An SFP28 optical plug needs a lower body half that closes it, supports its circuit board and shares a 90 N cord pull. Measured in mm from the nose (x) and down from the label face (z), it meets the upper casting on z 5.15 from x 8 to 57.5, fills the 13.55 × 8.55 section (0.1 less on each face behind x 38.5), and may hook into a slot 8.3 wide, 1.05 deep and 0.9 high under z 6.1 at x 8. A soft pad at x 25.4 pushes the board down to z 3.25, where its edges are free at x 14.5 and 30, ±5.2; optics reach z 6.95; M1.6 × 4 screws enter at x 41, ±4.2; on z 4.65 lie a cord anchor (hexagon 5, x 52.4–53.9) and a boot lip (Ø6, x 55.5–56.5); a sheet hood is staked into both sides at x 55–56.3, z 7. 200,000 a year.

Hot-chamber zinc, nickel plated, suits a shielding half with this much detail at 200,000 a year. Everything opens along one pull, and the main walls have draft.

A toe 8 mm wide reaches 0.9 mm into the slot, so screws are needed only at the rear. Their heads sink below the surface, with 1.3 mm of metal under them; a 4 mm screw then has 2.7 mm left for its thread.

Four posts rise 4.5 mm from the 0.8 mm floor to the board. They stand in front of and behind the pad, so its push cannot tip the board. They grow out of the side walls, which stiffens them.

Lips 0.8 mm high overlap the parting inside, along the board, so there is no straight slit for noise there. A cross wall behind the nose stops 0.2 mm short of the board for the same reason. Arcs and part of a hexagon trap boot and anchor, and shallow side notches take the hood's catches.

CAD program (FreeCAD, mm):

```python
"""Cover. x = 0 at the nose, z = 0 on the label face; places toward the cord and down are negative."""

from math import radians, tan
import FreeCAD as App
import Part
from FreeCAD import Vector

WIDTH = 13.55
HEIGHT = 8.55
REAR_X = -57.5
NOSE_X, NOSE_HALF, NOSE_FLOOR = -10.4, 5.95, -6.1
SEAM_Z, SEAM_X, SEAM_R, SEAM_GAP = -5.15, -8, 1, 0.1
WAIST_X = -38.5
WAIST_STEP = 0.1
WAIST_HALF, WAIST_TOP, WAIST_BOTTOM = WIDTH / 2 - WAIST_STEP, -WAIST_STEP, WAIST_STEP - HEIGHT
DRAFT_OUT, DRAFT_IN, WALL, FIT = 1, 2.5, 0.8, 0.05
ROOM_X = -11.8
PASSAGE_HALF = 1.7
SLACK_X = (-51.5, -43.6)
SLACK_HALF = 5.6
TOE_L, TOE_HALF, TOE_Z = 0.9, 4, -7
CLAMPS_X, CLAMP_Y = (-14.5, -30), 5.2
BAFFLE_Y, BAFFLE_W, BAFFLE_H = 5.45, 0.7, 0.8  # the cover's lips, inside the seam
SCREW_X = -41
SCREW_Y = 4.2
SCREW_Z = -6.45
CARD_Z = -2.25
CARD_W = 9.2
CARD_T = 1
LANCE_X = -54.95
LANCE_Z = -6.95
LANCE_L = 1.3
LANCE_W = 1.4
CORD_Z = -4.65
BOOT_NECK, BOOT_LIP_D, BOOT_LIP_X = 5.2, 6, (-56.5, -55.5)
FLANGE_X = (-53.9, -52.4)
FLANGE_AF = 5
BARREL_D = 3.8
SEATS = [  # from x, to x, radius
    (REAR_X, BOOT_LIP_X[0], BOOT_NECK / 2),
    (BOOT_LIP_X[0], BOOT_LIP_X[1] + FIT, BOOT_LIP_D / 2 + FIT),
    (BOOT_LIP_X[1], SLACK_X[0] + 0.5, BARREL_D / 2 + FIT),
]


def extrusion(points, way):
    """The polygon through the points, extruded along way."""
    return Part.Face(Part.makePolygon(points + points[:1])).extrude(way)


def block(x0, x1, half, z0, z1, ys=(0,), draft=DRAFT_IN, r=0.4, coved=False):
    """A drafted pocket or pad with round corners, at full size on z0; coved: round at z1 too."""
    depth = abs(z1 - z0)
    inset = depth * tan(radians(draft))
    # A wedge narrows along y, so it is turned to narrow toward z1
    prism = Part.makeWedge(
        x0, 0, -half, inset - half, x0 + inset,
        x1, depth, half, half - inset, x1 - inset,
    )
    prism = prism.rotated(Vector(0, 0, 0), Vector(1, 0, 0), 90 if z1 > z0 else -90).translated(Vector(0, 0, z0))
    edges = [
        e for e in prism.Edges
        if abs(e.CenterOfMass.z - z0) > 0.01 and (coved or abs(e.CenterOfMass.z - z1) > 0.01)
    ]
    prism = prism.makeFillet(r, edges)
    return [prism.translated(Vector(0, y, 0)) for y in ys]


def lean(depth):
    return depth * tan(radians(DRAFT_OUT))


SCREWS = [(SCREW_X, y) for y in (-SCREW_Y, SCREW_Y)]


def length(x0, x1, half, top, bottom, r):
    """One length of the body, widest at the seam."""
    side = [(half - lean(SEAM_Z - bottom), bottom), (half, SEAM_Z), (half - lean(top - SEAM_Z), top)]
    outline = side + [(-y, z) for y, z in side[::-1]]
    body = extrusion([Vector(x0, y, z) for y, z in outline], Vector(x1 - x0, 0, 0))
    edges = [
        e for e in body.Edges
        if abs(e.CenterOfMass.x - (x0 + x1) / 2) < 0.01 and abs(e.CenterOfMass.z - SEAM_Z) > 0.01
    ]
    return body.makeFillet(r, edges)


def envelope():
    """The body of both castings, and the waist that the hood and a thin EMI spring collar sit on, widest at the seam."""
    outline = [(REAR_X, SEAM_Z), (REAR_X + lean(7), SEAM_Z + 7), (REAR_X - 1, SEAM_Z), (REAR_X + lean(7), SEAM_Z - 7)]
    rear = extrusion([Vector(x, -WIDTH, z) for x, z in outline], Vector(0, 2 * WIDTH, 0))
    return (
        length(WAIST_X, 0, WIDTH / 2, 0, -HEIGHT, 0.2)
        .fuse(length(REAR_X, WAIST_X, WAIST_HALF, WAIST_TOP, WAIST_BOTTOM, 0.4))
        .cut(rear)
    )


def under_seam(gap):
    """All that lies on the cover's side of the stepped seam."""
    outline = [(REAR_X - 1, SEAM_Z - 5), (SEAM_X - gap - lean(5), SEAM_Z - 5), (SEAM_X - gap, SEAM_Z), (REAR_X - 1, SEAM_Z)]
    body = extrusion([Vector(x, -WIDTH, z) for x, z in outline], Vector(0, 2 * WIDTH, 0))
    return body.makeFillet(SEAM_R, [max(body.Edges, key=lambda e: e.CenterOfMass.x)])


def flange(play=0, z=0):
    """The anchor's hexagon, which keeps the cord from twisting the fibres."""
    half = FLANGE_AF / 2 + play
    rise = half * tan(radians(30))
    outline = [(half, -rise), (half, rise), (0, 2 * rise), (-half, rise), (-half, -rise), (0, -2 * rise)]
    return extrusion(
        [Vector(FLANGE_X[0] - play, y, z + up) for y, up in outline],
        Vector(FLANGE_X[1] - FLANGE_X[0] + 2 * play, 0, 0),
    )


floor, face = WALL - HEIGHT, CARD_Z - CARD_T
cover = (
    envelope()
    .common(under_seam(SEAM_GAP))
    .cut(block(NOSE_X, SEAM_X + 1, NOSE_HALF, SEAM_Z, NOSE_FLOOR, r=0.2))
    .fuse(block(SEAM_X - 1, SEAM_X + TOE_L, TOE_HALF, NOSE_FLOOR, TOE_Z))  # toe
    .cut(block(WAIST_X + 0.3, ROOM_X, BAFFLE_Y - BAFFLE_W / 2, SEAM_Z, floor, coved=True))
    .cut(block(SLACK_X[1] - 1, WAIST_X + 1, PASSAGE_HALF, SEAM_Z, floor + 0.6, coved=True))
    .cut(block(*SLACK_X, SLACK_HALF, SEAM_Z, floor + WAIST_STEP, coved=True))
)

# The seats of boot and anchor, as arcs in the cover
for x0, x1, r in SEATS:
    cover = cover.cut(Part.makeCylinder(r, x1 - x0, Vector(x0, 0, CORD_Z), Vector(1, 0, 0)))
cover = cover.cut(flange(FIT, CORD_Z))

# EMI wall, the lips that overlap the seam, and the posts on which the board lies
cover = cover.fuse(block(ROOM_X, NOSE_X, CARD_W / 2, SEAM_Z, face - 0.2)).fuse(
    block(WAIST_X + 0.8, ROOM_X - 0.5, BAFFLE_W / 2, SEAM_Z, SEAM_Z + BAFFLE_H, (-BAFFLE_Y, BAFFLE_Y), r=0.2)
)
for x in CLAMPS_X:
    cover = cover.fuse(block(x - 0.9, x + 0.9, 0.7, floor, face, (-CLAMP_Y, CLAMP_Y), draft=DRAFT_OUT))

# Notches for the hood's catches, and the screws' seats
cover = cover.cut(
    block(LANCE_X - LANCE_L - FIT, LANCE_X + FIT, 0.5, -HEIGHT, LANCE_Z + LANCE_W / 2 + 0.1, (-WAIST_HALF, WAIST_HALF), draft=DRAFT_OUT, r=0.05)
)
for x, y in SCREWS:
    cover = cover.cut(Part.makeCone(1.8, 1.7, SCREW_Z + HEIGHT, Vector(x, y, -HEIGHT)))
    cover = cover.cut(Part.makeCylinder(0.9, HEIGHT, Vector(x, y, -HEIGHT)))

result = cover.removeSplitter()
Part.show(result)
```
